One of these on each side of a hot air gun's barrel pulls a wire loop tight, to hold the nozzle's mount on; that makes 6,000 a year. It turns on a 1.6 mm pin, 3.3 mm off the surface of the 32 mm barrel, in a base 6.8 mm wide with lugs of 2.3 mm radius round the pin. The loop, of 0.8 mm wire, hangs in it 9 mm behind the pin and 1.6 mm nearer the barrel, with its sides 11.6 mm apart inside, and pulls forwards along the barrel with about 24 N, at most 42. It has to stay shut by itself, open by some 90° to slacken the loop, and need less than 10 N from a finger, on a barrel that gets hot.

The loop's line of pull passes 1.6 mm on the barrel's side of the pin, so the pull itself keeps the lever down, provided that something stops it there. I let the heels of its cheeks rest on the barrel.

It is a channel of 0.8 mm stainless 304, laser cut and folded, which stands the heat. The cheeks are 7.4 mm apart, 0.3 mm clear of the base on each side, and 9 mm over the outside, well within the loop.

The tail ends 23.8 mm behind the pin. Lifting it takes 24 x 1.6/23.8 = 1.6 N, or 2.8 N at the tightest loop. It flares out by 9°, so that a fingertip gets under it.

Ahead of the heels the cheeks' lower edge slopes away from the barrel. Left square, the front corner would swing at 4.5 mm radius round the pin and dig into the barrel, which is only 3.7 mm away there.

The model, in CadQuery:

```python
"""Latch lever, shut: x runs outwards from the barrel's axis, y forwards along it; the pin lies along z at y = 40.5."""

import math
import cadquery as cq

SKIN = 0.8
BARREL_D = 32
BARREL_R = BARREL_D / 2
PIVOT, EYE = (BARREL_R + 3.3, 40.5), (BARREL_R + 1.7, 31.5)
LEVER_W = 9
LEVER_X = BARREL_R + 6.8
LEVER_Y = (28, 43)
TAIL_Y = 17
TAIL_FLARE = 9
PIN_D = 1.6
LUG_R = 2.3
WIRE_D = 0.8


def polar(r, angle, at=(0, 0)):
    return at[0] + r * math.cos(math.radians(angle)), at[1] + r * math.sin(math.radians(angle))


z, x, (back, front) = LEVER_W / 2 - SKIN / 2, LEVER_X - SKIN / 2, LEVER_Y
heel, web, root = math.sqrt(BARREL_R ** 2 - (z - SKIN / 2) ** 2), z - 1.5 * SKIN, back - SKIN  # the heel stops on the barrel

# the tail's narrow web, bent outwards at the root with an inside radius of SKIN
miter = SKIN / 2 * math.tan(math.radians(TAIL_FLARE / 2))
inside, outside = (x + SKIN / 2, root + miter), (x - SKIN / 2, root - miter)
tip = (x + (root - TAIL_Y) * math.tan(math.radians(TAIL_FLARE)), TAIL_Y)
tail = (
    cq.Workplane("XY", origin=(0, 0, -web))
    .polyline([
        (x + SKIN / 2, back), inside, polar(SKIN / 2, TAIL_FLARE, tip),
        polar(-SKIN / 2, TAIL_FLARE, tip), outside, (x - SKIN / 2, back),
    ])
    .close()
    .extrude(2 * web)
    .edges(cq.selectors.NearestToPointSelector((*inside, 0))).fillet(SKIN)
    .edges(cq.selectors.NearestToPointSelector((*outside, 0))).fillet(2 * SKIN)
)

# the full-width finger plate
flare = cq.Plane(
    origin=(x, root, 0),
    xDir=(*polar(1, TAIL_FLARE - 90), 0),
    normal=(*polar(1, TAIL_FLARE), 0),
)
plate = (
    cq.Workplane(flare)
    .center(SKIN, 0)
    .box(root - TAIL_Y - SKIN / 2, LEVER_W, SKIN, centered=(False, True, True))
    .edges(cq.selectors.ParallelDirSelector(flare.zDir))
    .fillet(0.5)
)

# the channel that straddles the pin
channel = (
    cq.Workplane("XY", origin=(heel, back, 0))
    .box(LEVER_X - heel, front - back, LEVER_W, centered=(False, False, True))
    .edges("|Y and >X")
    .fillet(2 * SKIN)
)
hollow = (
    cq.Workplane("XY", origin=(heel, back, 0))
    .box(LEVER_X - SKIN - heel, front - back, LEVER_W - 2 * SKIN, centered=(False, False, True))
    .edges("|Y and >X")
    .fillet(SKIN)
)
openings = (
    cq.Workplane("XY")
    .polyline([(heel, EYE[1]), (PIVOT[0] - LUG_R, front), (heel, front)])
    .close()
    .moveTo(*PIVOT).circle(PIN_D / 2 + 0.1)
    .moveTo(*EYE).circle(WIRE_D / 2 + 0.15)
    .extrude(LEVER_W, both=True)
)

lever = channel.cut(hollow).cut(openings).union(tail.union(plate))

result = lever
```
